Beside each end pulley of a belt conveyor there is a space 8 mm wide, between the turning pulley and a fixed head plate, where a finger could be drawn in; this part must cut it to 4 mm or less without touching anything that turns. Measured from the pulley's axis, the pulley's radius is 38 mm, a fixed 19.9 mm spindle passes through the space, and its retaining ring stands 1.3 mm out from the pulley's end. A fixed plate, 3 mm thick and 76 mm tall, lies against the head plate with its upright edge 39 mm behind the axis, and two M5 screws may poke through the head plate 22 mm behind the axis and 26 mm above and below it; 800 are needed a year, for dry indoor use.

The space is 8 mm and the retaining ring takes 1.3, so a 6 mm plate leaves a 2 mm gap at the pulley and 0.7 at the ring. It is laser cut from mild steel and powder coated.

The front is an arc of radius 37.5, just inside the pulley's rim, so the filler covers the pulley's end without standing proud of it. The back is straight, 38.8 behind the axis. That leaves 0.2 to the fixed plate's edge, which stops the filler from turning with the pulley. No screws are needed: a 20.25 hole hangs it on the spindle, and the head plate and the ring keep it in place endwise.

Two 6.6 holes give room for the tips of the M5 screws. The filler is the same on both faces, so one piece fits either side.

The part in CadQuery (millimetres):

```python
"""Nip filler."""

import cadquery as cq

CLEAR = {5: 5.5, 6: 6.6, 8: 9}
TOP = 38
SLOT = 26
BAR_END = 10
FRONT = 49
COVER_SCREWS = [(22, SLOT), (22, -SLOT)]
SEAT_D = 20
PIVOT_T = 6

r = TOP - 0.5
x1 = FRONT - BAR_END - 0.2

piece = (
    cq.Workplane("XY")
    .moveTo(0, -r)
    .lineTo(x1, -r)
    .lineTo(x1, r)
    .lineTo(0, r)
    .threePointArc((-r, 0), (0, -r))
    .close()
    .extrude(PIVOT_T)
    .edges("|Z and >X")
    .fillet(2)
)
piece = piece.faces(">Z").workplane(origin=(0, 0, 0)).hole(SEAT_D + 0.25)
piece = (
    piece.faces(">Z")
    .workplane(origin=(0, 0, 0))
    .pushPoints(COVER_SCREWS)
    .hole(CLEAR[6])  # room for the tips of the M5 screws
)

result = piece
```
